Fingers (12 mm) must not reach the live main terminals at either end of our contactor, yet 10 mm² wires must enter there. Design the guard for either end: 200,000 a year.

It seats against the ends of the housing's barriers. Measure from that face, sideways from the middle pole and up from the terminal floor.

- Poles: 14.3 mm apart. Wires lie 2.5 to 7.5 mm up.
- Fins: the barriers continue 3.9 mm outward at ±7.15 mm, 2.8 mm thick, from -0.5 to 22.3 mm.
- Side walls: ±20 mm at the nearest. Cover: at 25.8 mm.
- Grooves: in the middle chamber's walls, 0.8 mm deep, 6.45 to 8.8 mm inward, from 12.5 mm up. The walls stand 11.8 mm apart, and a 7.5 mm screw head moves between.
- Coil screws: a 6 mm driver passes the lower corners, 17 or 19.6 mm sideways. Its axis leans outward 35°, 4 mm out at -4.8 mm.
- Housing screws: one at either end, 4.3 or 10 mm sideways. Its 5.5 mm head passes straight down in front of the guard, with its axis 6.3 mm out.

A plate 2.1 mm thick closes the three chambers. Each wire gets a slot 6.4 mm wide, open at the bottom and ending 11 mm above the floor. That admits a 10 mm² wire and stops a 12 mm finger. Two more slots, 3 mm wide, let the barriers' fins through, so the plate does not shorten the path between poles.

The plate reaches 4.8 mm below the floor. At the outer corners it stops at 1.7 mm, because a full corner would stand only 1.6 mm from the axis of the coil screw's driver. The cut makes that 3.4 mm, enough for a driver of 3 mm radius.

Two arms snap into the middle chamber's grooves, so no screw is needed. They are about 1.1 mm thick and bend 0.6 mm over 6.6 mm: 1.5 x 1.1 x 0.6 / 6.6² = 2.3% strain. Unfilled PA6 V0, injection-moulded, stands that where a glass-filled grade might crack.

The part in FreeCAD (millimetres):

```python
"""Terminal shield, drawn where it sits in the contactor: x points outward, y = 0 is the middle pole. The barriers' ends are at x = 34.6, the terminal floor at z = 62."""

from math import radians, tan

import FreeCAD as App
import Part
from FreeCAD import Vector

DRAFT = 0.5
ENDS = (1, -1)
PLAY = 0.2
TOP_Z = 87.8
PITCH = 14.3
FIN_Z = (61.5, 84.3)
CHAMBER = 5.75
SHIELD_X, TOE_X, SHIELD_HALF, SHIELD_Z, WIRE_SLOT, WIRE_Z = (34.6, 36.7), 38, 19.9, (57.2, 60.3), 6.4, 73
CLIP_X, CLIP_Z = 28, (75, 80.5)


def lean(height):
    return height * tan(radians(DRAFT))


def about(middle, half):
    return middle - half, middle + half


def times(sign, sizes):
    return tuple(sign * v for v in sizes)


def wedge(x, y, z, r=0):
    """A drafted box. Its section holds at the first value of x, and widens toward the second."""
    d = lean(x[1] - x[0])
    low, high = -max(y), -min(y)
    # drawn with its draft along y, then turned to x
    solid = Part.makeWedge(low, x[0], z[0], z[0] - d, low - d, high, x[1], z[1], z[1] + d, high + d)
    solid = solid.rotated(Vector(0, 0, 0), Vector(0, 0, 1), -90)
    if r:
        solid = solid.makeFillet(r, [e for e in solid.Edges if e.BoundBox.XLength > 1])
    return solid


def prism(points, direction):
    """Extrudes an outline."""
    return Part.Face(Part.makePolygon(points + points[:1])).extrude(direction)


back, front = SHIELD_X
profile = [(back, SHIELD_Z[0]), (front, SHIELD_Z[0]), (front, FIN_Z[1] + 0.3), (back + 0.5, TOP_Z), (back, TOP_Z)]
plate = prism([Vector(x, -SHIELD_HALF, z) for x, z in profile], Vector(0, 2 * SHIELD_HALF, 0))

toes = []
for side in ENDS:  # toes under the fins
    near, far = about(side * PITCH / 2, (PITCH - WIRE_SLOT) / 2 - 0.1)
    toe = Part.makeBox(TOE_X - front, far - near, SHIELD_Z[1] - SHIELD_Z[0], Vector(front, near, SHIELD_Z[0]))
    corners = [e for e in toe.Edges if e.BoundBox.ZLength > 1 and e.CenterOfMass.x > TOE_X - 0.01]
    toes.append(toe.makeFillet(0.8, corners))

cuts = []
for i in (-1, 0, 1):
    cuts.append(wedge(SHIELD_X, about(i * PITCH, WIRE_SLOT / 2), (SHIELD_Z[0] - 5, WIRE_Z), r=3))
arms = []
for side in ENDS:
    cuts.append(wedge(SHIELD_X, times(side, (PITCH, SHIELD_HALF + 1)), (SHIELD_Z[0] - 1, SHIELD_Z[1])))  # way for the driver of the coil's screws
    cuts.append(wedge(SHIELD_X, about(side * PITCH / 2, 1.5), (FIN_Z[0] - PLAY, FIN_Z[1] + PLAY)))
    # an arm that snaps into the barrier's groove
    arm = [(back, -0.15), (CLIP_X, -0.05), (CLIP_X, 0.75), (CLIP_X - 0.4, 0.75), (CLIP_X - 2, -0.3), (CLIP_X - 2, -1), (back, -1.25)]
    arms.append(prism([Vector(x, side * (CHAMBER + y), CLIP_Z[0]) for x, y in arm], Vector(0, 0, CLIP_Z[1] - CLIP_Z[0])))

shield = plate.multiFuse(toes).removeSplitter()
for tool in cuts:
    shield = shield.cut(tool)

result = shield.multiFuse(arms).removeSplitter()
Part.show(result)
```
